Four legs of a swimming rover need a link from hip to wheel drive. Datum: the hip axis, on the link's inboard face.

- Hip flange, on the inboard face: an M6 screw at the axis, six M3 on a 21 mm circle, and two M3 at 15.5 mm either side, 29 mm down. These two are driven from inboard, the others from outboard.
- Cover disc, 44 mm across, with its face 35 mm outboard: two M3 at 16 mm either side.
- Foot: a U bracket with cheeks 35.4 mm apart. Its base is 97.5 mm down, with inside bends of radius 2 mm; two M3 screws pass each cheek at 15.5 mm either side, 86.5 mm down.
- Three tapped bars, 38 x 6 x 4 mm, bonded inside the link: they take the flange's two lower screws and the two screws of each cheek.
- A 5 mm cable enters at the top and leaves through the foot.
- Load: 100 N upward, 132 mm outboard of the datum.
- Water must drain out. Make four a year.

The load bends the link sideways and the cable wants a way down inside, so a tube serves both. I fold it from one blank of 2 mm 5052-H32, 35 x 48 mm outside. Its seam runs down the outboard face, where disc and bracket tie the two edges together at top and bottom.

At the weakest level, cut by windows on three faces, the section modulus is about 2,000 mm³. The knock gives 11.5 N m there, or some 6 MPa, so the windows are affordable. Those in the sides, 11 x 16 mm, lie at mid-depth, where bending stresses the metal least, and let water out.

Above the tube two rounded ears reach over the hip and leave the top open for the cable. The outboard ear has a 24.6 x 28 mm hole, just enough for the heads of the ring of screws. The tube stops 2 mm above the bracket's base, clear of its bends.

The part in build123d (millimetres):

```python
"""Long upright."""

import math
from build123d import *

LEG_T = 2
PLATE_T = 3
CLEAR = {2: 2.4, 2.5: 2.9, 3: 3.4, 6: 6.6}  # ISO 273 medium
HIP_Z = 180
AXLE_Z = 60
RING_PCD = 21
FLANGE_SCREW_DROP = 29
UPRIGHT_DEPTH = 35
UPRIGHT_W = 48
UPRIGHT_SEAM = 0.8
UPRIGHT_SHOULDER, EAR_R, EAR_W = 3, 22, 39
KEY_HOLE = (24.6, 28)  # the driver's way to the ring of screws
SIDE_WINDOW, FACE_WINDOW_W, FACE_WINDOW_TOP = (11, 16), 24, 22
LONG_WINDOWS = (23, 50, 77)
LONG_FACE_WINDOW_H = 24
DISC_SCREW_Y = 16
BRACKET_SCREW_Y = 15.5
BRACKET_SCREW_Z = 13
BOX_H = 38
LID_T = PLATE_T
BOX_TOP_Z = AXLE_Z + (BOX_H + LID_T) / 2
SWIVEL_SERVO = (40, 20, 38)
SWIVEL_SERVO_PLAY = 0.4
SERVO_NOTCH_W = SWIVEL_SERVO[1] + 2 * SWIVEL_SERVO_PLAY


def polar(radius, degrees):
    return Vector(radius * math.cos(math.radians(degrees)), radius * math.sin(math.radians(degrees)))


def ring_of(diameter, count, start=0):
    return [tuple(polar(diameter / 2, start + 360 * i / count))[:2] for i in range(count)]


RING_SCREWS = ring_of(RING_PCD, 6, 30)
FLANGE_SCREWS = [(way * BRACKET_SCREW_Y, -FLANGE_SCREW_DROP) for way in (-1, 1)]
DISC_SCREWS = ring_of(2 * DISC_SCREW_Y, 2)
seat_z = BOX_TOP_Z
windows = LONG_WINDOWS
face_window_h = LONG_FACE_WINDOW_H
notch_z = None

length = HIP_Z - seat_z - 2 * LEG_T
outboard = Plane.YZ.offset(UPRIGHT_DEPTH - LEG_T)
with BuildPart() as tube:
    with BuildSketch(Plane.XY.offset(-length)):
        with Locations((UPRIGHT_DEPTH / 2, 0)):
            RectangleRounded(UPRIGHT_DEPTH, UPRIGHT_W, 2 * LEG_T)
            RectangleRounded(UPRIGHT_DEPTH - 2 * LEG_T, UPRIGHT_W - 2 * LEG_T, LEG_T, mode=Mode.SUBTRACT)
    extrude(amount=length - UPRIGHT_SHOULDER)
    with BuildSketch(Plane.YZ, outboard):
        Circle(EAR_R)
        Rectangle(EAR_W, 2 * EAR_R, mode=Mode.INTERSECT)
    extrude(amount=LEG_T)
    with BuildSketch(Plane.YZ):
        Circle(CLEAR[6] / 2)
        with Locations(*RING_SCREWS, *FLANGE_SCREWS):
            Circle(CLEAR[3] / 2)
    extrude(amount=LEG_T, mode=Mode.SUBTRACT)
    with BuildSketch(outboard):
        Rectangle(UPRIGHT_SEAM, 2 * length)
        RectangleRounded(*KEY_HOLE, 9)
        with Locations((0, -FACE_WINDOW_TOP)):
            RectangleRounded(FACE_WINDOW_W, face_window_h, 1, align=(Align.CENTER, Align.MAX))
        with Locations(*DISC_SCREWS):
            Circle(CLEAR[3] / 2)
        if notch_z:
            with Locations((0, notch_z - HIP_Z)):
                RectangleRounded(SERVO_NOTCH_W, length, 0.5, align=(Align.CENTER, Align.MAX))
    extrude(amount=LEG_T, mode=Mode.SUBTRACT)
    with BuildSketch(Plane.XZ):
        with Locations(*[(UPRIGHT_DEPTH / 2, -drop) for drop in windows]):
            RectangleRounded(*SIDE_WINDOW, 1)
    extrude(amount=UPRIGHT_W / 2, both=True, mode=Mode.SUBTRACT)
    with BuildSketch(Plane.YZ):
        with Locations(*[(way * BRACKET_SCREW_Y, seat_z + BRACKET_SCREW_Z - HIP_Z) for way in (-1, 1)]):
            Circle(CLEAR[3] / 2)
    extrude(amount=UPRIGHT_DEPTH, mode=Mode.SUBTRACT)

result = tube.part
```
